Lower part of the case of a drone's removable battery, which its owner pulls out from the tail and charges on a table. In mm, from the case's front face and underside:
- Contents: a pouch cell, 25 wide, 55 long and 11.6 high, which may swell by 1 in height; ahead of it a charging board, 24.6 wide and 19 long, lying 7.3 up. The front 1.3 of its length is a tongue that reaches the front face, 9 wide for 0.8 and then widening to 10.
- Front face: a power plug, 9 wide, from 2.8 to 7.3 up, with a USB-C socket above it.
- The bay is 28.2 wide. Its sill has two notches, 2.1 wide and 1.45 deep, centred 9.6 to each side.
- The rear 7.4 of the case stands outside the body.
- A flat lid is welded on ultrasonically, 14 up.
- It must refuse to go in upside down, and be easy to grip. 100,000 a year.

Two keels make the pack go in one way up only. They are 1.2 mm wide and 1.2 mm high, run along the underside and pass through the sill's notches. Turned over, they meet solid wall.

The tray is an open box in moulded ABS, 27.7 mm wide and 77.5 mm long, with 1 mm walls. That leaves 0.25 mm to the bay on each side and about 0.3 mm beside the cell. Inside it is 13 mm high, so the cell can swell by 1.4 mm.

A cross rib keeps the cell off the board, and two long ribs carry the board at its height. The front wall is notched from the rim down for plug and charging socket, so the board drops in complete. Left sharp, the notch's two inner corners would overlap the root of the board's tongue by 0.07 mm, so these upright edges have a 0.3 mm chamfer, which leaves 0.14 mm of clearance.

For the fingers, three small ribs stand out on each side of the rear end, with a 2 mm lip below. The lower front edge is chamfered to find the bay. Everything draws straight out of the mould.

Were the rim as flat as the lid, the ultrasonic weld would have no ridge to melt first and would be weak and uneven. The rim therefore has a pointed ridge along its middle, 0.3 mm high and 0.6 mm wide at the foot. It stops 0.7 mm short of the notch on each side, to keep its melt away from the charging socket.

CAD program (CadQuery, mm):

```python
"""Battery tray. Its front face lies at y = -17.5 and its underside at z = 22.2; the rear end points to +y."""

import cadquery as cq

BOSS_DRAFT = 0.7
PACK_HALF = 13.85
PACK_Y = (-17.5, 60)
PACK_Z = (22.2, 37.2)
PACK_WALL = 1.0
PACK_NOSE = 0.8
KEEL_X, KEEL_H = (9, 10.2), 1.2  # two keels under the pack pass notches in the sill, so that it goes in one way up only
GRIP_Y, GRIP_RIB, GRIP_LIP = (54.6, 56.3, 58), (0.9, 0.5), 2  # ribs (width, height) and a lip on the end that stands out
CELL_Y = 3
PLUG_HALF = 4.5
PLUG_Z = (25, 29.5)
PACK_BOARD_T = 0.8
PACK_BOARD_GRIP = 10.5
WELD_RIDGE = 0.3  # its height, and half its width at the foot

PACK_RIM = PACK_Z[1] - PACK_WALL
PACK_BOARD_Z = (PLUG_Z[1], PLUG_Z[1] + PACK_BOARD_T)


def mirrored(half):
    """A whole outline from its half on +x."""
    return [*half, *((-x, y) for x, y in reversed(half))]


def rib(x, y, z0, z1):
    """A rectangle in plan, drawn from z0 to z1 and narrowing on the way."""
    return (
        cq.Workplane(origin=(sum(x) / 2, sum(y) / 2, z0))
        .rect(x[1] - x[0], y[1] - y[0])
        .extrude(z1 - z0, taper=BOSS_DRAFT)
    )


def both(solid):
    """A feature of one side together with its twin on the other."""
    return solid.mirror("YZ", union=True)


def pack_outline(depth=0.0):
    return (
        cq.Sketch()
        .rect(2 * (PACK_HALF - depth), PACK_Y[1] - PACK_Y[0] - 2 * depth)
        .vertices()
        .fillet(max(1.5 - depth, 0.4))
    )


def at_rim():
    return cq.Workplane(origin=(0, sum(PACK_Y) / 2, PACK_RIM))


def tray_notch():
    """For the plug and the charging socket; its inner corners are chamfered to clear the root of the board's tongue."""
    mouth = (
        cq.Workplane("XZ", origin=(0, PACK_Y[0] - 1, 0))
        .polyline(mirrored([(PLUG_HALF + 0.1, PLUG_Z[0]), (PLUG_HALF + 0.25, PACK_RIM)]))
        .close()
        .extrude(-2.5)
    )
    corners = (
        cq.Workplane(origin=(0, 0, PACK_RIM))
        .polyline(mirrored([(PLUG_HALF + out, PACK_Y[0] + 0.48 + out) for out in (0, 1.5)]))
        .close()
        .extrude(PLUG_Z[0] - PACK_RIM, taper=BOSS_DRAFT)
    )
    return mouth.union(corners)


def weld_ridge():
    """Runs along the middle of the rim, short of the notch, and melts first when the lid is welded on."""
    middle, past = PACK_WALL / 2, 0.1  # the two flanks cross at the ridge's point
    top = cq.Location(cq.Vector(0, 0, WELD_RIDGE + past))
    outside, inside = (
        at_rim()
        .placeSketch(pack_outline(middle - s * WELD_RIDGE), pack_outline(middle + s * past).moved(top))
        .loft(ruled=True)
        for s in (1, -1)
    )
    gap = rib((-PLUG_HALF - 1, PLUG_HALF + 1), (PACK_Y[0] - 1, PACK_Y[0] + 2), PACK_Z[1], PACK_RIM - 1)
    return outside.cut(inside).cut(gap)


def nose_chamfer(z, size):
    """Breaks the pack's front edge at that height."""
    return (
        cq.Workplane("YZ")
        .polyline([(PACK_Y[0] - 1, z + size + 1), (PACK_Y[0] + size, z), (PACK_Y[0] - 1, z)])
        .close()
        .extrude(40, both=True)
    )


def make_battery_tray():
    floor, (wide, proud) = PACK_Z[0] + PACK_WALL, GRIP_RIB

    tray = at_rim().placeSketch(pack_outline()).extrude(PACK_Z[0] - PACK_RIM, taper=0.5)
    tray = tray.cut(nose_chamfer(PACK_Z[0], PACK_NOSE))
    for y in GRIP_Y:
        grip = rib((PACK_HALF - 0.8, PACK_HALF + proud), (y - wide / 2, y + wide / 2), PACK_RIM, floor)
        tray = tray.union(both(grip))
    tray = tray.cut(at_rim().placeSketch(pack_outline(PACK_WALL)).extrude(floor - PACK_RIM, taper=0.5))

    cell_stop = rib(
        (-PACK_HALF + 0.5, PACK_HALF - 0.5), (CELL_Y - 1.45, CELL_Y - 0.15), floor - 0.1, PACK_BOARD_Z[1] + 1.5
    )
    board_rest = rib(
        (PACK_BOARD_GRIP - 0.7, PACK_BOARD_GRIP + 0.5), (PACK_Y[0] + 0.5, CELL_Y - 0.5), floor - 0.1, PLUG_Z[1]
    )
    tray = tray.union(cell_stop).union(both(board_rest))

    keel = rib(KEEL_X, (PACK_Y[0] + PACK_NOSE + 0.1, PACK_Y[1] - 1), PACK_Z[0], PACK_Z[0] - KEEL_H)
    lip = rib((2 - PACK_HALF, PACK_HALF - 2), (PACK_Y[1] - 1.5, PACK_Y[1] - 0.2), PACK_Z[0], PACK_Z[0] - GRIP_LIP)
    tray = tray.union(both(keel)).union(lip)

    return tray.cut(tray_notch()).union(weld_ridge())


result = make_battery_tray()
```
